A nut on a motor shaft clamps a brake hub, and through it the inner ring of a 608 bearing. Between hub and ring there are 13 mm to bridge; that is your part. It turns with the 8 mm shaft at 3,000 rpm.

Clamp load is up to 2 kN. The bearing's inner ring is about 11.9 mm across at its face, and nothing may touch the outer ring or the seal gap beyond it. The hub's bore is chamfered to 9 mm at the face toward you, and a 3 mm wide keyway runs out through that face, to 5.4 mm from the axis. Round the sleeve stands the steel body of an electromagnet with a 17.2 mm bore. Its field should stay in its own poles and not leak into the shaft through you. Dry, with some brake dust. Quantity: 5,000 a year.

The magnet decides the material. A plain steel sleeve would narrow the air gap round the shaft and invite flux across, so this one is turned from 303 stainless bar, which is practically non-magnetic.

It is 11 mm outside, which leaves 3.1 mm to the magnet's bore and keeps its end well within the bearing's inner ring. The 8.1 mm bore slides over the shaft.

Both ends have 0.2 mm chamfers. The faces that remain run from 8.5 to 10.6 mm diameter, about 31 mm². At the hub, its chamfer and keyway leave only some 22 mm² of that in touch, so 2 kN presses there with about 90 MPa. That is less than half of the 190 MPa or more at which annealed 303 yields. The length is 13 mm, and both faces must be square to the bore, or the clamp would tilt the bearing ring.

CAD program (CadQuery, mm):

```python
"""Brake sleeve."""

import cadquery as cq

REAR_BEARING = (8, 22, 7)
REAR_BEARING_Z = 39.5
SHAFT_D = 8
HUB_Z = 59.5
SLEEVE_D = 11


def bush(bore, d, start, end, edge):
    """A plain ring with chamfered ends."""
    return (
        cq.Workplane("XY", origin=(0, 0, start))
        .circle(d / 2)
        .circle(bore / 2)
        .extrude(end - start)
        .faces("<Z or >Z")
        .edges()
        .chamfer(edge)
    )


REAR_LIP_Z = REAR_BEARING_Z + REAR_BEARING[2]

result = bush(SHAFT_D + 0.1, SLEEVE_D, REAR_LIP_Z, HUB_Z, 0.2)
```
